A therapy stand has a riser that slides and swivels in a fixed column. This part sits on the column's top, guides the riser and locks it by hand. Heights are from the column's top end.

- Column: 40 mm outside, 3 mm wall; the part must stay fixed to it.
- Riser: stainless tube, 28 mm outside, on the same axis.
- A 4 mm cross pin in the riser, 32 mm long, must meet the part at height 0 to end the upward travel.
- The arm on the riser comes down onto the part's top to end the downward travel, so stay below 45 mm.
- Hand lever: bought, 78 mm long, M8 x 32 stud, 16 mm washer; reckon with 60 N of hand force.
- Locked, it holds 110 N of weight and 20 N m of swivel.
- Indoors; 10 a year.

The riser must slide freely and then lock without being pushed off line, so only one jaw moves. The collar is turned from aluminium, 56 mm across, with both bores cut in one chucking: 40.2 mm for 30 mm down the column, and 28.1 mm for 37 mm up the riser. The step between them meets the cross pin. An M8 set screw fixes the collar to the column.

Above the column a level slit and an upright one, each 3 mm wide, free one jaw. Opposite the upright slit a flat leaves a web of about 3 mm, which is the hinge.

The lever's screw stands 20.5 mm from the axis on the far side from the hinge. Its 60 N x 78 mm = 4.7 N m pull about 2.9 kN. The jaw multiplies that by 36 / 15.5 to 6.8 kN on the riser. At a friction of 0.15 this holds 2 x 0.15 x 6.8 kN x 14 mm = 29 N m. A 19 mm seat gives the washer a flat face.

The model, in build123d:

```python
"""Lock collar. One jaw of its upper half is cut free, and hinges on a thin web opposite the slit; the lever draws it onto the riser.
Here z = 0 is the floor; the column's top end, from which the brief takes its heights, is at z = 763."""

from math import cos, radians, sin
from build123d import *

CLEAR = {3: 3.4, 4: 4.5, 5: 5.5, 6: 6.6, 8: 9}  # ISO 273 clearance holes
COLUMN_D = 40
COLUMN_TO = 763
RISER_D = 28
LOCK_R, LOCK_FROM, LOCK_TO, LOCK_SCREW_Z, LOCK_SLIT, LOCK_CUT_Z, LOCK_CUT_Y, LOCK_WEB_X = 28, 733, 800, 747, 3, 766, -6, 17
LOCK_SKIN = [(LOCK_R - 2, LOCK_FROM), (LOCK_R, LOCK_FROM + 2), (LOCK_R, LOCK_TO - 1), (LOCK_R - 1, LOCK_TO)]
LOCK_LEVER_X = -20.5
LOCK_LEVER_Z = 784
LOCK_SEAT = 11
LOCK_SEAT_D = 19


def polar(r, angle):
    return r * cos(radians(angle)), r * sin(radians(angle))


def half_section(skin, bore=0):
    """Half of a turned piece: its skin as (r, z) with z rising, and a bore as a radius or as a second such list."""
    inner = bore if isinstance(bore, list) else [(bore, skin[0][1]), (bore, skin[-1][1])]
    if inner[-1][1] < skin[-1][1]:
        inner = [*inner, (0, skin[-1][1])]
    if inner[0][1] > skin[0][1]:
        inner = [(0, skin[0][1]), *inner]
    with BuildSketch(Plane.XZ) as section:
        Polygon(*skin, *inner[::-1], align=None)
    return section.sketch


def outline(corners, radius, z=0):
    """A polygon with rounded corners, its normal up."""
    area = sum(a[0] * b[1] - b[0] * a[1] for a, b in zip(corners, corners[1:] + corners[:1]))
    with BuildSketch(Plane.XY.offset(z)) as plan:
        Polygon(*(corners if area > 0 else corners[::-1]), align=None)
        if radius:
            fillet(plan.vertices(), radius)
    return plan.sketch


def oblong(x0, x1, y0, y1, radius=0, z=0):
    return outline([(x0, y0), (x1, y0), (x1, y1), (x0, y1)], radius, z)


def discs(places, radius, z=0, plane=Plane.XY):
    with BuildSketch(plane.offset(z)) as plan:
        with Locations(*places):
            Circle(radius)
    return plan.sketch


def disc(radius, z=0, plane=Plane.XY):
    return discs([(0, 0)], radius, z, plane)


def radial(angle, z):
    """A plane whose normal points away from the z axis."""
    return Plane((0, 0, z), (0, 0, 1), (*polar(1, angle), 0))


def about(x, half):
    return x - half, x + half


def two_bores(lower, upper, foot, step, top):
    """The bore of a collar that sits on one tube and guides a thinner one."""
    return [(lower + 0.5, foot), (lower, foot + 0.5), (lower, step), (upper, step), (upper, top - 0.5), (upper + 0.5, top)]


LOCK_BORE = two_bores(COLUMN_D / 2 + 0.1, RISER_D / 2 + 0.05, LOCK_FROM, COLUMN_TO, LOCK_TO)
LOCK_PLANE = Plane((LOCK_LEVER_X, 0, LOCK_LEVER_Z), (0, 0, 1), (0, 1, 0))

with BuildPart() as collar:
    revolve(half_section(LOCK_SKIN, LOCK_BORE), Axis.Z)
    extrude(oblong(*about(0, LOCK_R), LOCK_CUT_Y, LOCK_R, z=LOCK_CUT_Z), LOCK_SLIT, mode=Mode.SUBTRACT)
    extrude(oblong(-LOCK_R, 0, *about(0, LOCK_SLIT / 2), z=LOCK_CUT_Z), LOCK_TO - LOCK_CUT_Z, mode=Mode.SUBTRACT)
    extrude(oblong(LOCK_WEB_X, LOCK_R, *about(0, LOCK_R), z=LOCK_CUT_Z), LOCK_TO - LOCK_CUT_Z, mode=Mode.SUBTRACT)
    extrude(disc(LOCK_SEAT_D / 2, LOCK_SEAT, LOCK_PLANE), LOCK_R, mode=Mode.SUBTRACT)
    extrude(disc(CLEAR[8] / 2, plane=LOCK_PLANE), LOCK_R, mode=Mode.SUBTRACT)
    extrude(disc(4, plane=LOCK_PLANE), -LOCK_R, mode=Mode.SUBTRACT)
    extrude(disc(4, plane=radial(0, LOCK_SCREW_Z)), LOCK_R, mode=Mode.SUBTRACT)

result = collar.part
```
